Between the battery bay and the fuel tank of a survey drone a removable wall, 6 mm thick and 347.6 mm wide, stands between two side girders and ends 32 mm below the wing's chord plane. What is needed is the fixed surround that closes the section beside and under it out to the shell, against leaking petrol and vapour; above both, a former in the hatch closes the section with foam that presses on their tops. The wall's own brackets take the tank's push. From the centreline and that plane, the shell's inner face, above -140 a removable hatch's, lies 231 mm out and reaches down to -373, the floor's underside is at -285, and each girder passes through with a lower tube (154 to 174 out, -300 to -285), a 1.5 mm web from 174.1 and an upper tube (175.7 to 195.7 out, -157 to -142). One 3 mm aerial lead crosses at 203 out and -246, and 40 surrounds are made a year.

With no real load, this part is a matter of fit. Plywood of 6 mm lies flush with the wall on both faces, glues well to the shell and can be sealed against petrol. The laser follows the shell's curve and cuts every passage in one go.

The frame is a U. Its bottom fills the space under the floor, and its two sides rise outside the girders to -32, level with the wall's top. Above -140 they face the removable hatch and can't be glued to it. Edges that stood 0.2 mm inside it would leave a gap 108 mm high on each side, and vapour could pass through it to the batteries. So these two edges are cut back to 4 mm from the hatch, and a strip of closed-cell nitrile foam, 6 mm wide and 6 mm thick, is glued to each; the hatch squeezes it by a third. Each strip is cut to stand 2 mm above the frame's top, so that the former's foam presses it into the corner. The frame's inner edges, with the girder webs let into them, stand 174.1 mm out, 0.3 mm from the wall, so the wall can be lifted out and the gap is small enough to seal.

Girder members have 0.15 mm of play, which glue fills. The lead's hole is 6 mm, so that sealant can surround the 3 mm lead.

The part in CadQuery (millimetres):

```python
"""Fuel frame, drawn lying flat: X runs from the centreline to the aircraft's left, Y up from the wing's chord plane."""

import math
import cadquery as cq

POD_WALL = 1.5  # fairings: girders and beams inside carry the loads
BOND = 0.2  # epoxy between a skin and what it is bonded to
SEAM = 0.1  # epoxy between two cut faces
DRAFT = math.tan(math.radians(1.5))
PLY = 6
POD = (
    (-1023, 9, -260, -242, -251, 2, 2),
    (-1016, 35, -277, -226, -251, 2, 2),
    (-996, 73, -298, -200, -249, 2.2, 2.1),
    (-920, 143, -337, -120, -235, 2.6, 2.3),
    (-780, 204, -366, -17, -215, 3.1, 2.5),
    (-600, 238, -375, 58, -197, 3.5, 2.7),
    (-420, 242, -376, 82, -185, 3.8, 2.9),
    (-200, 238, -375, 69, -180, 3.9, 3.1),
    (0, 231, -374, 55, -180, 3.9, 3.7),
    (100, 227, -372, 53, -180, 3.9, 5),
    (250, 220, -366, 41, -180, 3.9, 5),
    (450, 207, -349, 16, -180, 3.9, 4.8),
    (735, 170, -314, -40, -180, 3.7, 4),
)
FRAME_T = 9
LONGERON, LONGERON_X, LONGERON_TOP, SILL_TOP = (20, 15, 1.2), 164, -285, -142  # the lower and the upper chord of each girder
GIRDER_T = 1.5
GIRDER_X = LONGERON_X + LONGERON[0] / 2 + SEAM  # its inboard face
SILL_X, GIRDER_BOTTOM = GIRDER_X + GIRDER_T + SEAM + LONGERON[0] / 2, LONGERON_TOP - LONGERON[1]
FUEL_WALL_TOP = -32
RIM_Z, FOAM_ROOM = -140, 4  # above this rim the hatch squeezes foam, 6 thick, by a third
SEAT = (2 * GIRDER_X, 20, 30)
TANK = (340, 375, 200)
SWELL = 3
REAR_SPAR_Y = 327.5
sin, cos = (lambda degrees, f=f: f(math.radians(degrees)) for f in (math.sin, math.cos))


def across(v):
    return cq.Vector(-v.x, v.y, v.z)


def cut_patch(sketch, x0, x1, y0, y1):
    return sketch.push([((x0 + x1) / 2, (y0 + y1) / 2)]).rect(abs(x1 - x0), abs(y1 - y0), mode="s").reset()


def smooth(curve, count):
    """A spline along curve(0) to curve(1)."""
    ends = [(curve(1e-4) - curve(0)) * 1e4, (curve(1) - curve(1 - 1e-4)) * 1e4]
    return cq.Edge.makeSpline([curve(k / count) for k in range(count + 1)], tangents=ends, parameters=[k / count for k in range(count + 1)], scale=False)


def solve(f, low, high):
    """Where the rising function f passes zero."""
    for _ in range(40):
        low, high = ((low + high) / 2, high) if f((low + high) / 2) < 0 else (low, (low + high) / 2)
    return (low + high) / 2


def fairing(rows):
    """Distance along the outline at each row, and slopes that never overshoot the rows."""
    steps = [math.hypot(b[0] - a[0], max(abs(v - u) for u, v in zip(a[1:4], b[1:4]))) for a, b in zip(rows, rows[1:])]
    rates = [[(v - u) / h for u, v in zip(a, b)] for a, b, h in zip(rows, rows[1:], steps)]
    inner = [[2 * p * q / (p + q) if p * q > 0 else 0 for p, q in zip(a, b)] for a, b in zip(rates, rates[1:])]
    return [sum(steps[:k]) for k in range(len(rows))], [rates[0], *inner, rates[-1]]


def row_at(rows, run):
    runs, slopes = fairing(rows)
    k = min(max(sum(start <= run for start in runs) - 1, 0), len(rows) - 2)
    h = runs[k + 1] - runs[k]
    t = (run - runs[k]) / h
    return [(1 + 2 * t) * (1 - t) ** 2 * a + t * (1 - t) ** 2 * h * p + t * t * (3 - 2 * t) * b + t * t * (t - 1) * h * q for a, b, p, q in zip(rows[k], rows[k + 1], slopes[k], slopes[k + 1])]


def run_at(rows, y):
    return solve(lambda run: row_at(rows, run)[0] - y, 0, fairing(rows)[0][-1])


def inside(rows, run, angle, crown_draft=DRAFT):
    """A point of the shell's inner face, and its outward normal. Angle: -90 at the keel, 0 on the widest line, 90 at the crown."""

    def point(run, angle):
        y, half, keel, crown, mid, low, top = row_at(rows, run)
        high, n, lean = (crown - mid, top, crown_draft * min(max(top - 2.6, 0), 1)) if sin(angle) > 0 else (mid - keel, low, DRAFT)
        r = (abs(cos(angle)) ** n + abs(sin(angle)) ** n) ** (-1 / n)
        x = (half - POD_WALL) * r * cos(angle)
        return cq.Vector(x, y, mid + (high - POD_WALL - lean * abs(x)) * r * sin(angle))

    here = point(run, angle)
    return here, (point(run + 0.01, angle) - here).cross(point(run, angle + 0.01) - point(run, angle - 0.01)).normalized()


def bulkhead(rows, y, thickness, crown_draft=DRAFT):
    """The outline (x, z) of a flat plate that is bonded into the shell at y."""
    ends = [run_at(rows, y + way * thickness / 2) for way in (-1, 1)]

    def curve(t):
        spots = [p - cq.Vector(n.x, 0, n.z).normalized() * BOND for p, n in (inside(rows, run, -89.98 + 179.96 * t, crown_draft) for run in ends)]
        p = min(spots, key=lambda p: math.hypot(p.x, p.z - row_at(rows, ends[0])[4]))
        return cq.Vector(p.x, p.z)

    half = smooth(curve, 28)
    keel, crown = half.startPoint(), half.endPoint()
    other = half.mirror("YZ")
    return cq.Wire.assembleEdges([half, cq.Edge.makeLine(crown, across(crown)), other, cq.Edge.makeLine(across(keel), keel)])


TANK_FRONT = REAR_SPAR_Y + (SEAT[1] + FRAME_T) / 2 - FRAME_T / 2 - BOND - TANK[1]
FUEL_WALL_Y = TANK_FRONT - SWELL - PLY / 2
COAX_WAY = (203, -246)  # sealed round the whip antenna's lead


def girder_ways(sketch):
    """Cuts a frame's mortises for longerons, girder webs and sills."""
    (width, height, _), play = LONGERON, 0.15
    for side in (1, -1):
        ways = [(LONGERON_X - width / 2, GIRDER_X, GIRDER_BOTTOM, LONGERON_TOP), (GIRDER_X, GIRDER_X + GIRDER_T, GIRDER_BOTTOM, SILL_TOP), (GIRDER_X, SILL_X + width / 2, SILL_TOP - height, SILL_TOP)]
        for x0, x1, z0, z1 in ways:
            sketch = cut_patch(sketch, side * (x0 - play), side * (x1 + play), z0 - play, z1 + play)
    return sketch


def foam_ways(sketch):
    """Cuts back the two edges that face the hatch, to make room for their foam."""
    run = run_at(POD, FUEL_WALL_Y)
    high, low = (solve(lambda a: inside(POD, run, a, 0)[0].z - z, 0, 90) for z in (FUEL_WALL_TOP + FOAM_ROOM, RIM_Z))
    edge = [p - n * FOAM_ROOM for p, n in (inside(POD, run, high + (low - high) * k / 8, 0) for k in range(9))]
    outline = [*((p.x, p.z) for p in edge), (300, edge[-1].z), (300, edge[0].z), (edge[0].x, edge[0].z)]
    for side in (1, -1):
        sketch = sketch.polygon([(side * x, z) for x, z in outline][::side], mode="s")
    return sketch


def make_fuel_frame():
    """With the fuel wall and the hatch's former it shuts the tank's bay off from cells and switchgear."""
    outline = cq.Sketch().face(bulkhead(POD, FUEL_WALL_Y, PLY, 0))
    outline = cut_patch(outline, -300, 300, FUEL_WALL_TOP, 200)
    outline = cut_patch(outline, -GIRDER_X, GIRDER_X, LONGERON_TOP - SEAM, 0)
    outline = outline.push([COAX_WAY]).circle(PLY / 2, mode="s").reset()
    outline = girder_ways(foam_ways(outline))
    return cq.Workplane("XY").placeSketch(outline).extrude(PLY / 2, both=True)


result = make_fuel_frame()
```
